Users of a length gauge change its measuring tip by hand, and this is the standard one. It screws into the flat end of a 4.79 mm hardened spindle, tapped M2.5 x 0.45 for 7 mm with a 3.25 mm countersink and chamfered 0.2 mm round its rim, and holds a 3 mm tungsten carbide ball, the only thing to touch the work. Up to 100 N may come straight up through the ball when the spindle is pushed against its stop; coolant and damp hands are normal, and 50,000 are needed a year.

The ball takes the wear, so the body can be a free-cutting steel, 11SMnPb30, turned complete from bar and nickel-plated against rust.

The threaded end is 5 mm long, including a relief of 1.2 mm under the head so that the shoulder, not the last thread, seats on the spindle. That annulus is about 6.8 mm², so 100 N gives 15 MPa.

The head is 5 mm across with a diamond knurl for the fingers, and from 3.4 mm it tapers to a 3.7 mm nose. The ball is pressed into a 2.97 mm bore until it rests on the drill's cone, which carries the push. Its centre lies 0.9 mm inside the nose, so the bore grips it at its full width, and 0.6 mm stands out to touch the work.

CAD program (build123d, mm):

```python
"""Contact point."""

import math
from build123d import *

DRAFT = 1
TIP_THREAD = 2.5
TIP_THREAD_L = 5
TIP_RELIEF = 1.2
TIP_D, TIP_KNURL, TIP_L, NOSE_D = 5, 3.4, 6.4, 3.7
BALL_D = 3
BALL_BORE = 2.97
BALL_SUNK = 0.9
KNURL_STARTS, KNURL_LEAD, KNURL_DEPTHS, KNURL_ROOT = 18, 20, (0.2, 0.18), 0.15


def slope(length, angle=DRAFT):
    return abs(length) * math.tan(math.radians(angle))


def revolved(profile, arc=360):
    """A body of revolution about z from (radius, z) corners; a third number rounds that corner."""
    with BuildPart() as body:
        with BuildSketch(Plane.XZ) as section:
            Polygon(*[p[:2] for p in profile], align=None)
            for x, z, radius in [p for p in profile if len(p) == 3]:
                fillet(section.vertices().sort_by_distance((x, z, 0))[0], radius)
        revolve(axis=Axis.Z, revolution_arc=arc)
    return body.part


BALL_FLOOR = -TIP_L + BALL_SUNK + BALL_D / 2 / math.sin(math.radians(59))

r, thread, bore = TIP_D / 2, TIP_THREAD / 2, BALL_BORE / 2
with BuildPart() as point:
    add(revolved([(0, TIP_THREAD_L), (thread - 0.3, TIP_THREAD_L), (thread, TIP_THREAD_L - 0.3), (thread, TIP_RELIEF),
                  (thread - 0.3, TIP_RELIEF), (thread - 0.3, 0), (r - 0.2, 0), (r, -0.2), (r, -TIP_KNURL),
                  (NOSE_D / 2, -TIP_L), (bore, -TIP_L), (bore, BALL_FLOOR - slope(bore, 31)), (0, BALL_FLOOR)]))
    # Diamond knurl: right-hand and left-hand grooves
    for left, depth in zip((False, True), KNURL_DEPTHS):
        with BuildPart(mode=Mode.PRIVATE) as groove:
            with BuildSketch(Plane.XZ):
                with Locations((r - depth, 1)):
                    Polygon((0, -KNURL_ROOT / 2), (0.3, -KNURL_ROOT / 2 - 0.3), (0.3, KNURL_ROOT / 2 + 0.3),
                            (0, KNURL_ROOT / 2), align=None)
            sweep(path=Edge.make_helix(KNURL_LEAD, TIP_L, r, (0, 0, 1), (0, 0, -1), lefthand=left), is_frenet=True)
        with PolarLocations(0, KNURL_STARTS):
            add(groove.part, mode=Mode.SUBTRACT)

result = point.part
```
